Design the adapter between a slewing ring and the load plate of a rack-carrying robot, 1,000 a year. It turns endlessly with the plate and passes on 5.9 kN, at up to 141 mm off centre.

Everything is centred on the turning axis. Below, the ring's moving race offers a face from 280 to 345 in diameter, with twelve M8 threads on 316, the first at 15 degrees. The fixed race inside 280 lies 3 lower, and its screws on 240 should stay reachable.

Above, the plate is 900 long, along 0 degrees, and 560 wide. It has a 340 opening, sixteen countersunk M8 screws on 420 from 0 degrees, and slip holes for two 6 mm pins on 368 at 60 and 240 degrees; the pins are pressed into the adapter. A trim ring in that opening needs four M3 threads on 322, from 0 degrees.

A proximity sensor, 8 in diameter, looks up from 1.5 below at radius 193 and -90 degrees. It needs a zero mark. Antennas begin at radius 283. Height is scarce.

Scarce height asks for a flat ring with every screw sunk or tapped in it. I take 8 mm S355, the least that still gives an M8 thread one diameter of engagement. It is laser cut, and the bolt circles are drilled in one jig so that they agree. It is blackened, which adds almost no thickness between the clamped faces.

The outside is 450, which leaves 15 from the plate screws' circle to the edge and stays far inside the antennas. The bore is 286, so the ring clears the fixed race and leaves its screws open. The twelve race screws are countersunk from above and lie within the plate's 340 opening, so the plate comes off with this part attached.

A load near the plate's end bends the ring over the race's edge at 345. I estimate 255 MPa there, against 355 at yield; to be tested. A 14 mm hole over the sensor is the zero mark.

CAD program (OpenSCAD, mm):

```openscad
// Turntable flange.

$fn = 96;

CLEARANCE_8 = 9.0;
SINK = 2.24;
DOWEL_GRIP = 0.03;
RING_OUTER_PCD = 316;
FLANGE_D = 450;
FLANGE_BORE = 286;
FLANGE_T = 8;
HOME_R = 193;
HOME_ANGLE = -90;
HOME_HOLE_D = 14;
PLATE_PCD = 420;  // well outside the race's edge, over which a rack bends the flange
PLATE_DOWEL_ANGLE = 60;  // toward the plate's sides, where the flange bends little
PLATE_DOWEL_PCD = 368;
PLATE_DOWEL_D = 6;
TRIM_PCD = 322;
eps = 0.01;

module bolt_circle(diameter, count, start = 0) {
    for (k = [0 : count - 1])
        rotate(start + 360 * k / count)
            translate([diameter / 2, 0, 0])
                children();
}

module hole(d) {
    translate([0, 0, -eps])
        cylinder(h = FLANGE_T + 2 * eps, d = d);
}

// 90 degree countersink, open at the top face
module countersink_hole(d, sink_d) {
    hole(d);
    translate([0, 0, FLANGE_T - sink_d / 2])
        cylinder(h = sink_d / 2 + eps, r1 = 0, r2 = sink_d / 2 + eps);
}

module flange() {
    difference() {
        linear_extrude(height = FLANGE_T)
            difference() {
                circle(d = FLANGE_D, $fn = 360);
                circle(d = FLANGE_BORE, $fn = 360);
                rotate(HOME_ANGLE)
                    translate([HOME_R, 0])
                        circle(d = HOME_HOLE_D);
            }
        bolt_circle(RING_OUTER_PCD, 12, 15)
            countersink_hole(CLEARANCE_8, SINK * 8);
        bolt_circle(PLATE_PCD, 16)
            hole(8);
        bolt_circle(PLATE_DOWEL_PCD, 2, PLATE_DOWEL_ANGLE)
            hole(PLATE_DOWEL_D - DOWEL_GRIP);
        bolt_circle(TRIM_PCD, 4)
            hole(3);
    }
}

flange();
```
